This is the side bar of the main panel in a folding dish rack. It leans at 45° and stands on the counter. Positions are measured along the bar from the main pivot.

- Main pivot at 0, 148.5 mm above the counter: a smooth 5 mm barrel passes through.
- Low pivot at −165 mm: a 5 mm barrel whose 90° countersunk head, 8 mm across, must sit flush in the outer face, as another leg sweeps past 0.8 mm away.
- Each post is 16.8 mm long overall and holds this bar, a 0.8 mm gap and an 8 mm neighbour.
- Three 20 mm wide rails lie on the rear edge, 10 mm behind the pivot line, centred at −143.5, +20 and +190 mm.
- Stops land on the front edge, 10 mm ahead of the pivot line, at −14 and −183 mm.
- Loads: 27 N at the foot, plus 10 N from cups almost above it, 160 N at the upper stop, 160 N along the bar from the middle rail, 226 N on the main pivot.
- Wet daily. 100,000 a year, half for each side.

The posts leave exactly 8 mm for the thickness, and the rail seats and stops put the edges 10 mm either side of the pivot line. So the section is 20 × 8 mm, which suits laminated bamboo planed on four sides, with the grain along the bar and the long edges eased by 1 mm.

At 45°, a square end 200 mm below the pivot puts its lower edge on the counter and keeps most of the end grain off it. The bar runs 200 mm upward too, level with the top rail's upper edge.

Bending peaks at the upper stop, at 27 N × 124 mm = 3.3 N m. Even on the 524 mm³ left at the main hole that would be 6 MPa, against about 100 for bamboo. The barrel bears at 226 / (5 × 8) = 5.6 MPa.

Both holes are 5.2 mm and on the centre line, so one piece turned over serves the other side. Only the low one is countersunk, to 8.6 mm. The rear edge has no notches: the rails are glued flat on it and nailed.

CAD program (FreeCAD, mm):

```python
"""Inner leg."""

import FreeCAD as App
import Part
from FreeCAD import Vector

BAR_T, BAR_W = 8, 20            # thickness and width
EASE = 1
LEG_HALF = 200                  # the main pivot is in the middle of the legs
LOW_PIVOT = 165                 # below the main pivot
POST_D = 5
HEAD_H = 1.8
PIVOT_HOLE = POST_D + 0.2
COUNTERSINK = POST_D + 2 * HEAD_H
below = LEG_HALF
above = LEG_HALF
head_at = -LOW_PIVOT
hole_at = 0

bar = Part.makeBox(BAR_T, below + above, BAR_W, Vector(-BAR_T / 2, -below, -BAR_W / 2))
long_edges = [e for e in bar.Edges if abs(e.tangentAt(e.FirstParameter).y) > 0.99]
bar = bar.makeFillet(EASE, long_edges)

inward = Vector(-1, 0, 0)
head_pos = Vector(BAR_T / 2, head_at, 0)
hole_pos = Vector(BAR_T / 2, hole_at, 0)

# 90 degree countersink, so the cone is as deep as its radius
bar = bar.cut(Part.makeCylinder(PIVOT_HOLE / 2, BAR_T, head_pos, inward))
bar = bar.cut(Part.makeCone(COUNTERSINK / 2, 0, COUNTERSINK / 2, head_pos, inward))
bar = bar.cut(Part.makeCylinder(PIVOT_HOLE / 2, BAR_T, hole_pos, inward))

result = bar
Part.show(result)
```
